Close the round opening over a robot's drive wheel. Datum: robot's centre, floor at z 0, x outward.

Two 3 mm skirts meet at y 0. Their outer face is at about x 255 at z 56 and x 252 at z 300, and curves gently in plan. Together they leave an opening of 220 mm diameter, centred at z 98 and cut off by their lower edge at z 35. The skirts go on after your cover and may hold it in.

The tyre's outer face is at x 236. A deck with its underside at z 195 has M4 threads at (226, ±108). Its edge is cut back to x 182 between y ±70, and to x 233 for 11 mm either side of each thread. Steady columns, 16 mm in diameter, stand at (196, ±162) from z 42 to 195; send knocks from shoes and chair legs there and keep them off the wheel. Stay within x 265. The floor is mopped. 4,000 a year.

The cover needs a visible disc, a hidden flange and lugs in one piece, which suits injection moulding in tough PC-ABS with 3 mm walls.

The disc narrows outward with 1° of draft. At the skirts its radius is 109.3 to 109.5 mm, which leaves a gap of 0.5 to 0.7 mm to the opening. It stands 6.5 mm proud of the skirts, with a bevelled rim, and reaches about x 261. Its lower edge stops at z 35, level with the skirts.

Behind the skirts a flange runs out to y ±172, so the skirts trap the cover and no screw shows. Two lugs at the top take M4 screws up into the deck. Two tabs at z 82 end 0.5 mm from the columns, so a kick bends the cover slightly and then lands on metal.

The mould opens outward. The lugs' holes lie across that pull, so they are drilled afterwards.

CAD program (CadQuery, mm):

```python
"""Wheel cover."""

import math
import cadquery as cq

BODY_OVAL = (253, 277, 560, 200, 440)
WALL = 3                    # the mouldings
DRAFT = 1.5
LUG_W, LUG_DRAFT = 16, 0.55
SKIRT_BOTTOM, SKIRT_TOP = 35, 302
SKIRT = [(-8, SKIRT_BOTTOM), (2, 56, 25), (-1, SKIRT_TOP - 2.5, 4), (-11, SKIRT_TOP)]
WHEEL_COVER_R, WHEEL_COVER_Z, WHEEL_COVER_PROUD, WHEEL_COVER_BEVEL = 110, 98, 6.5, 11
DECK_Z = 195
COLUMN_D = 16
SKIRT_COLUMN = (196, 162)
COVER_LUG, COVER_TAB_Z = (226, 108), 82
CLEAR = {3: 3.4, 4: 4.5, 5: 5.5, 6: 6.6}        # clearance holes


def sin(a):
    return math.sin(math.radians(a))


def cos(a):
    return math.cos(math.radians(a))


def tan(a):
    return math.tan(math.radians(a))


def oval(a, b, flank, corner, end):
    """The tangent arcs (x, y, radius, from, to) of the +x side of a three-radius oval; the angles are those of the outward normal."""
    d, p, q = math.hypot(flank - a, end - b), flank - corner, end - corner
    t = math.degrees(math.atan2(b - end, flank - a) + math.acos((p * p + d * d - q * q) / (2 * p * d)))
    x, y = a - flank + p * cos(t), p * sin(t)
    u = math.degrees(math.atan2(y - b + end, x))
    return [(a - flank, 0, flank, -t, t), (x, y, corner, t, u), (x, -y, corner, -u, -t)]


BODY = oval(*BODY_OVAL)


def rounded(workplane, points):
    """A closed line through (x, y, radius) corners."""
    spots, runs = [cq.Vector(p[0], p[1]) for p in points], []
    for k, p in enumerate(spots):
        if r := points[k][2] if len(points[k]) > 2 else 0:
            a, b = (spots[k - 1] - p).normalized(), (spots[(k + 1) % len(spots)] - p).normalized()
            half = math.degrees(a.getAngle(b)) / 2
            runs.append([p + a * (r / tan(half)), p + (a + b).normalized() * (r / sin(half) - r), p + b * (r / tan(half))])
        else:
            runs.append([p])
    line = workplane.moveTo(runs[0][0].x, runs[0][0].y)
    for k, run in enumerate(runs):
        if k:
            line = line.lineTo(run[0].x, run[0].y)
        if len(run) == 3:
            line = line.threePointArc(run[1], run[2])
    return line.close()


def inset(points, by, closed=False):
    """The same line, moved to its left."""
    out, last = [], len(points) - 1
    for k, p in enumerate(points):
        here = cq.Vector(p[0], p[1])
        a = (here - cq.Vector(*points[k - 1][:2])).normalized()
        b = (cq.Vector(*points[(k + 1) % len(points)][:2]) - here).normalized()
        a, b = (b, b) if k == 0 and not closed else (a, a) if k == last and not closed else (a, b)
        moved = here + cq.Vector(-(a + b).y, (a + b).x) * (by / (1 + a.dot(b)))
        r = p[2] if len(p) > 2 else 0
        out.append((moved.x, moved.y, max(r - math.copysign(1, a.cross(b).z) * by, 0) if r else 0))
    return out


def run_to(points, first=None, last=None):
    """The line with its first or last leg run on to these heights."""
    def meet(p, q, z):
        return p if z is None else (p[0] + (q[0] - p[0]) * (z - p[1]) / (q[1] - p[1]), z)
    return [meet(points[0], points[1], first), *points[1:-1], meet(points[-1], points[-2], last)]


def oval_body(profile, depth=100):
    """An open profile swept round the +x side of the oval, and filled to a depth behind it."""
    body = cq.Workplane()
    for x, y, r, start, end in BODY:
        plane = cq.Plane(origin=(x, y, 0), xDir=(cos(start), sin(start), 0), normal=(sin(start), -cos(start), 0))
        outline = [(r + p[0], p[1]) for p in profile] + [(r - depth, profile[-1][1]), (r - depth, profile[0][1])]
        sector = cq.Workplane(plane).polyline(outline).close().revolve(end - start, (0, 0, 0), (0, 1, 0))
        body = body.union(sector) if body.objects and isinstance(body.val(), cq.Shape) else sector
    return body


def lug(at, z, reach):
    """A tongue that runs from a screw toward its wall."""
    half, splay, taper = LUG_W / 2, reach * tan(DRAFT), tan(LUG_DRAFT)
    side = [(-9, 12 * taper), (reach + 1, (2 - reach) * taper), (reach + 1, WALL + (reach - 2) * taper), (-9, WALL - 12 * taper)]
    return (
        cq.Workplane("XY", origin=(*at, z - 1))
        .polyline([(reach, -half - splay), (reach, half + splay), (-half, half), (-half, -half)])
        .close()
        .extrude(WALL + 2)
        .edges("|Z and <X")
        .fillet(3)
        .intersect(cq.Workplane("XZ", origin=(*at, z)).polyline(side).close().extrude(20, both=True))
    )


COVER_SCREWS = [(COVER_LUG[0], s * COVER_LUG[1]) for s in (1, -1)]
drilled = True


def dome(wall):
    proud = [(d + WHEEL_COVER_PROUD, z, *r) for d, z, *r in SKIRT]
    radius = WHEEL_COVER_R - 0.3 - wall
    cone = cq.Solid.makeCone(radius, radius - 50 * tan(1), 50, cq.Vector(230, 0, WHEEL_COVER_Z), cq.Vector(1, 0, 0))
    disc = oval_body(run_to(inset(proud[1:3], wall), -30, 230)).intersect(cq.Workplane(obj=cone))
    # The bevel is PROUD deep on the rim and BEVEL wide on the front; chamfer's first length goes on the face listed first
    lengths = [WHEEL_COVER_PROUD * (1 - wall / 17), WHEEL_COVER_BEVEL * (1 - wall / 17)]
    if disc.faces("%CONE").val().Center().x > 250:
        lengths.reverse()
    disc = disc.edges().filter(lambda e: e.BoundingBox().xmin > 238).chamfer(*lengths)
    skirt = run_to([proud[0], (proud[0][0] + 20, proud[0][1] + 42)], SKIRT_BOTTOM - 5) + [(proud[0][0] + 20, 240)]
    return disc.intersect(oval_body(inset(skirt, wall)))


behind = SKIRT[2][0] - WALL + 0.6

# A flange lies behind both skirts; its lugs hang from the lidar deck, and its tabs take a knock to the skirt columns
x, y = SKIRT_COLUMN
under, root = DECK_Z - 0.6, [COVER_LUG[1] + s * (LUG_W / 2 + 2) for s in (1, -1)]
side = [(y + 10, COVER_TAB_Z - 10, 3), (y + 10, under, 5), (root[0], under), (root[0], under + 3, 1), (root[1], under + 3, 1), (root[1], under)]
outline = [*side, *[(-u, *rest) for u, *rest in side[::-1]]]
sections = [rounded(cq.Workplane("YZ", origin=(240 + s, 0, 0)), inset(outline, s * tan(1), True)).val() for s in (-40, 25)]
flange = oval_body([(behind, 0), (behind, 240)]).intersect(cq.Workplane(obj=cq.Solid.makeLoft(sections, True)))

cover = (
    dome(0)
    .union(flange)
    .cut(oval_body([(behind - WALL, -40), (behind - WALL, 250)]))
    .cut(dome(WALL))
    .cut(cq.Workplane().box(100, 400, SKIRT_BOTTOM + 50, centered=(False, True, False)).translate((200, 0, -50)))
)

lugs = [
    *[lug(p, DECK_Z - WALL, 25) for p in COVER_SCREWS],
    *[lug((x + (COLUMN_D + LUG_W + 1) / 2, s * y), COVER_TAB_Z, 18) for s in (1, -1)],
]
inside = oval_body([(behind - 1, 0), (behind - 1, 200)])
for tongue in lugs:
    cover = cover.union(tongue.intersect(inside))

if drilled:
    cover = cover.cut(
        cq.Workplane("XY", origin=(0, 0, DECK_Z - WALL - 0.5))
        .pushPoints(COVER_SCREWS)
        .circle(CLEAR[4] / 2)
        .extrude(WALL + 1)
    )

result = cover
```
